A slotted light sensor tells a slide that its carriage is home. It needs something on the carriage to enter the slot. Use x from the carriage's middle, y outward from the slide's centre line, z from the bed.

The carriage's side is a plastic cover face at y 56.2, z 53.5 to 64, leaning inward 0.5° as it rises. Two M3 screws pass through it at x ±20, z 60. With the carriage home, the sensor is at x 0 and is 6.4 mm long. Its slot is open at the top and both ends, from y 58.85 to 64.85, with its floor at z 34.7 and its top at z 43.7. A motor stands beyond y 69.

The signal must hold while the carriage overruns home by up to 14.2 mm. Speed is 500 mm/s, there is no load, and hands may knock it. Quantity: 400 a year.

Sheet metal does this in one piece: 1 mm stainless 304, laser-cut, with both bends made in one offset stroke. It needs no coating, and 1 mm is stiff enough for a blade that carries nothing.

The upper part, 60 mm long, lies on the cover under the two screws. The sheet then steps outward, and the blade hangs at y 62.8 to 63.8. The tighter side is the sensor's outer arm, 1.05 mm away; the cover's lean takes about 0.1 mm of that. The blade ends at z 38, so it dips 5.7 mm into the slot and stays 3.3 mm off the floor.

The blade is 50 mm long. An overrun of 14.2 mm plus half the sensor needs 17.4 mm from the middle, and it has 25.

Reliefs 1 mm wide separate the bend from the longer upper part. The screw holes end 2 mm above the bend, so they stay round.

The model, in build123d:

```python
"""Sensor flag. y = 0 is the face that lies on the carriage cover, and outward is -y."""

import math
from build123d import *

CLEAR = {2: 2.4, 3: 3.4, 4: 4.5, 5: 5.5}
HOOD_W = 112.4
HOOD_SCREW_X = 20
HOOD_SCREW_Z = 60
FLAG_L, BLADE_L, FLAG_TOP, FLAG_LOW, FLAG_STEP_Z, BLADE_Y = 60, 50, 64, 54, 55.3, 63.8
FLAG_T, FLAG_R, RELIEF_W = 1, 1, 1
BLADE_LOW = 38
DOWN = (Align.CENTER, Align.CENTER, Align.MAX)


def both(value):
    return (-value, value)


def grid(us, vs):
    return [(u, v) for u in us for v in vs]


HOOD_SCREWS = grid(both(HOOD_SCREW_X), [HOOD_SCREW_Z])


def on_side(points, y, way):
    """Places (x, z) on a face that looks along y."""
    return [Plane((x, y, z), x_dir=(1, 0, 0), z_dir=(0, way, 0)).location for x, z in points]


def hole(places, d, depth, lead_in=0):
    with Locations(*places):
        Cylinder(d / 2, depth, align=DOWN, mode=Mode.SUBTRACT)
        if lead_in:
            Cone(d / 2, d / 2 + lead_in, lead_in, align=DOWN, mode=Mode.SUBTRACT)


def outline(corners, plane=Plane.XY):
    """A sketch through corners (u, v) or (u, v, radius), counter-clockwise."""
    with BuildSketch(plane) as sketch:
        Polygon(*[c[:2] for c in corners], align=None)
        for radius in sorted({c[2] for c in corners if len(c) > 2 and c[2]}):
            spots = [c[:2] for c in corners if c[2:] == (radius,)]
            fillet([v for v in sketch.vertices() if any(math.dist((v.X, v.Y), s) < 1e-6 for s in spots)], radius)
    return sketch.sketch


FLAG_REACH = BLADE_Y - HOOD_W / 2
RELIEF_Z = FLAG_STEP_Z + FLAG_R + FLAG_T

under = FLAG_STEP_Z - FLAG_T
section = [(0, FLAG_TOP), (-FLAG_T, FLAG_TOP), (-FLAG_T, FLAG_STEP_Z, FLAG_R), (-FLAG_REACH, FLAG_STEP_Z, FLAG_R + FLAG_T),
           (-FLAG_REACH, BLADE_LOW), (FLAG_T - FLAG_REACH, BLADE_LOW), (FLAG_T - FLAG_REACH, under, FLAG_R), (0, under, FLAG_R + FLAG_T)]
with BuildPart() as flag:
    extrude(outline(section, Plane.YZ), BLADE_L / 2, both=True)
    with BuildSketch(Plane.XZ):
        with Locations((0, FLAG_LOW)):
            Rectangle(FLAG_L, FLAG_TOP - FLAG_LOW, align=(Align.CENTER, Align.MIN))
        with Locations((0, RELIEF_Z)):  # bend reliefs
            Rectangle(BLADE_L + 2 * RELIEF_W, FLAG_TOP, align=(Align.CENTER, Align.MAX), mode=Mode.SUBTRACT)
    extrude(amount=FLAG_T)
    hole(on_side(HOOD_SCREWS, 0, 1), CLEAR[3], FLAG_T)

result = flag.part
```
